Pallet flaps hinge in the inside corner of a steel angle, at five places a side. This is the hinge half that stays with the angle.

The hinge axis is parallel to the corner and 11 mm from each of the angle's two inner faces. A 12 mm greased pin runs through. The moving half is a barrel 20 mm in diameter that starts 2 mm beyond the end of this one. The pin has 44 mm of its length for this half.

When a short pallet rests on two hinges, each pulls up with 1,460 N. The part is welded in place and then painted, and the pin must still go in by hand and turn freely with some dust about. 1,200 a year.

With the axis 11 mm from both faces, a round barrel 22 mm in diameter touches both. It locates itself in the corner and can be welded along its length. It is 1 mm larger in radius than the moving barrel, so that one turns clear of the angle.

The length is 44 mm, all that the pin allows. Average pressure on the pin is then 1,460 / (12 x 44) = 2.8 MPa, low enough for a greased plain bore without a bush.

The bore is 12.5 mm. Half a millimetre of play lets the pin in by hand in spite of weld shrinkage and a row of hinges that isn't perfectly straight. The wall is 4.75 mm, thick enough not to collapse under the weld. The 1 mm chamfers lead the pin in.

S235 bar welds well, and turning, drilling and parting off is one short lathe job.

The part in build123d (millimetres):

```python
"""Fixed knuckle."""

from build123d import *

ON_END = (Align.CENTER, Align.CENTER, Align.MIN)
KNUCKLE_L = 44
FIXED_KNUCKLE_D = 22
KNUCKLE_BORE = 12.5
KNUCKLE_EDGE = 1
d = FIXED_KNUCKLE_D
bore = KNUCKLE_BORE
length = KNUCKLE_L
edge = KNUCKLE_EDGE

with BuildPart() as part:
    Cylinder(d / 2, length, align=ON_END)
    Cylinder(bore / 2, length, align=ON_END, mode=Mode.SUBTRACT)
    if edge:
        chamfer(part.edges().filter_by(GeomType.CIRCLE), edge)

result = part.part
```
